Two rows of battery cells, one above the other, swell with age and push endwise with up to 8 kN each; one of these parts closes each end of both rows (4,000 a year), drawn toward its twin by six M6 rods at heights 0 and ±301 mm from the frame's middle, 30 mm either side of a line 47.6 mm ahead of the rear wall. Each row presses on an area 280 high and 82 deep, centred about 153 mm above or below the middle; three shelves butt against the part and locate it by tabs 14 wide, 2 thick and 7 long on that same line, at heights -296, +10.3 and +296. Rails and guards fasten 95.2 mm ahead of the wall and 11 mm in from the rows' end, with M5 at ±117.1 and ±189.1 and M3 at ±33.1 and ±273.1. A handle recess leaves only 5.7 mm outward of the rows' end, and a hoist lifts the finished stack, about 65 kg, forward off its back by the two parts.

With 5.7 mm outside, ribs have no room there, so the stiffness must come from flanges that turn inward over the cells. I fold an unbroken channel from 4 mm S355: a 95.2 mm web, a 21 mm front flange and a 33 mm rear one, with 6 mm inside radii.

Between rods 301 mm apart, a row's 8 kN, spread over 280 mm, gives about 322 N m. The section there, less its rod holes, has roughly 1,380 mm³, so the stress is near 230 MPa against a yield of 355.

The front flange carries the M5 and M3 threads directly. Four slots, 14.6 x 4, lie in mirrored pairs about the middle. The shelves' tabs need only three, but this way one plate fits either end, turned over.

Two ears, 22 mm wide with 10 mm holes, rise from the front flange 444 mm apart. Four in all share the hoist's load, some 160 N each. Laser and brake suit 4,000 a year, and the holes beside the bends are drilled after folding so that they stay round.

The part in OpenSCAD (millimetres):

```openscad
// Compression plate. An unbroken channel round the ends of both rows, for 8 kN from each when aged. Six rods tie it to its twin, and its ears take the hoist. The cells are at -x. Origin: x = 0 is the rows' end, y = 0 the front of the battery's box, with the rear wall's inner face at y = 136.8, and z = 0 the frame's middle.

$fn = 96;
EPS = 0.01;

THIN = 1.2;
MEDIUM = 2;
HARD_BEND = 1.5;  // inside radius of S355, in thicknesses
CLEAR_6 = 6.6;  // clearance hole for M6
DEPTH = 138;
BACK_Y = DEPTH - THIN;
CELL_T = 64;
CELL_L = 280;
CELL_H = 82;
POLE_PITCH = 240;
SEPARATOR_T = 0.5;
SWELL_SET = 1.7;
LINER_T = 1;
PITCH = CELL_T + SEPARATOR_T + SWELL_SET;  // of the cells, and of every link
TIER_PITCH = POLE_PITCH + PITCH;
TIER_ZS = [169, 169 + TIER_PITCH];
STACK_Z = (TIER_ZS[0] + TIER_ZS[1]) / 2;
FLOOR_Y = BACK_Y - THIN;
BED_T = 4;
CELL_FOOT_Y = FLOOR_Y - BED_T - LINER_T;
CELL_TOP_Y = CELL_FOOT_Y - CELL_H;
LOW_POLE_Z = TIER_ZS[0] - POLE_PITCH / 2;
TOP_POLE_Z = TIER_ZS[1] + POLE_PITCH / 2;
BAY_PLAY = 1.7;
SHELVES = [for (z = TIER_ZS) z - CELL_L / 2 - LINER_T];  // web's face
FRAME_RISE = BAY_PLAY / 2;  // of the frame's middle, and of the screws of rails and guards, over the cells'
FRAME_Z = STACK_Z + FRAME_RISE;
PLATE_T = 4;
PLATE_Y = CELL_TOP_Y - 7;
PLATE_FLANGE = 21;
PLATE_HEEL = 33;
PLATE_LINE = 11;  // the flange's holes from the web
PLATE_L = 632;
PLATE_R = HARD_BEND * PLATE_T;
WEB_Y = (PLATE_Y + BACK_Y) / 2;
WEB_W = BACK_Y - PLATE_Y - 2 * (PLATE_R + PLATE_T);  // the flat of a plate's web
ROD_PITCH = [60, 301];
RODS = [for (k = [-1, 0, 1], s = [-1, 1]) [WEB_Y + s * ROD_PITCH[0] / 2, k * ROD_PITCH[1]]];  // heights from the frame's middle
TAB_W = 14;
TAB_PLAY = 0.3;
// ears for the hoist's shackles: from the web, the front and the frame's middle
LIFT_X = 25;
LIFT_Y = 21;
LIFT_Z = 222;
LIFT_W = 22;
LIFT_HOLE = 10;
RAIL_SCREW_PITCH = 72;
GUARD_ZS = [LOW_POLE_Z, STACK_Z, TOP_POLE_Z];
GUARD_ROWS = [[0], [-PITCH / 2, PITCH / 2], [0]];  // of poles, from each guard's middle
POLE_ZS = [for (i = [0 : 2], row = GUARD_ROWS[i]) GUARD_ZS[i] + row];
SIDES = [-1, 1];

slots = [for (z = SHELVES) z - MEDIUM - TAB_PLAY + PLATE_T / 2 - FRAME_Z];

// A rectangle from the origin, with that corner rounded.
module round_corner(w, h, r) {
    intersection() {
        square([w, h]);
        hull() {
            translate([r, r]) circle(r);
            translate([r, 0]) square([w - r, h]);
            translate([0, r]) square([w, h - r]);
        }
    }
}

// The section of a folded sheet: its outer corner is at the origin, its legs reach w along x and h along y.
module folded(w, h) {
    difference() {
        round_corner(w, h, PLATE_R + PLATE_T);
        translate([PLATE_T, PLATE_T]) round_corner(w, h, PLATE_R);
    }
}

// Places a drawing of y and z across the web, at x.
module on_web(x = 0) {
    translate([x, 0, 0]) rotate([90, 0, 90]) children();
}

module ear_outline() {
    difference() {
        hull() {
            for (s = SIDES)
                translate([LIFT_Y - LIFT_W / 2 + LIFT_HOLE, s * (LIFT_W / 2 - LIFT_HOLE)])
                    circle(LIFT_HOLE);
            translate([LIFT_Y, -LIFT_W / 2])
                square([PLATE_Y + PLATE_T + 1 - LIFT_Y, LIFT_W]);
        }
        translate([LIFT_Y, 0]) circle(d = LIFT_HOLE);
    }
}

module ear() {
    intersection() {
        translate([-LIFT_X - PLATE_T, PLATE_Y + PLATE_T, 0])
            linear_extrude(LIFT_W + 2, center = true)
                mirror([0, 1])
                    folded(LIFT_X + 2 * PLATE_T - PLATE_FLANGE + EPS,
                           PLATE_Y + PLATE_T - LIFT_Y + LIFT_W / 2);
        on_web(-LIFT_X - PLATE_T - 1)
            linear_extrude(LIFT_X + PLATE_T) ear_outline();
    }
}

module front_angle() {
    translate([PLATE_T, PLATE_Y, 0])
        linear_extrude(2 * ROD_PITCH[1], center = true)
            mirror([1, 0]) folded(PLATE_FLANGE, WEB_Y - PLATE_Y);
}

module back_angle() {
    translate([PLATE_T, BACK_Y, 0])
        linear_extrude(PLATE_L, center = true)
            rotate(180) folded(PLATE_HEEL, BACK_Y - WEB_Y + WEB_W / 2);
}

module web_holes() {
    on_web(-EPS) linear_extrude(PLATE_T + 2 * EPS) {
        for (p = RODS)
            translate(p) circle(d = CLEAR_6);
        // either way up, it hangs on the top shelf's tab and bears the other two
        for (z = slots, s = SIDES)
            translate([WEB_Y, s * z])
                offset(r = 0.8)
                    square([TAB_W + 2 * TAB_PLAY - 1.6, PLATE_T - 1.6], center = true);
    }
}

module tap(d, z) {
    translate([-PLATE_LINE, PLATE_Y - EPS, z])
        rotate([-90, 0, 0]) cylinder(d = d, h = PLATE_T + 2 * EPS);
}

difference() {
    union() {
        for (s = SIDES)
            translate([0, 0, s * LIFT_Z]) ear();
        front_angle();
        back_angle();
    }
    web_holes();
    // for the link guards
    for (z = POLE_ZS)
        tap(3, z - STACK_Z);
    // for the rails
    for (i = SIDES, j = SIDES)
        tap(5, i * TIER_PITCH / 2 + j * RAIL_SCREW_PITCH / 2);
}
```
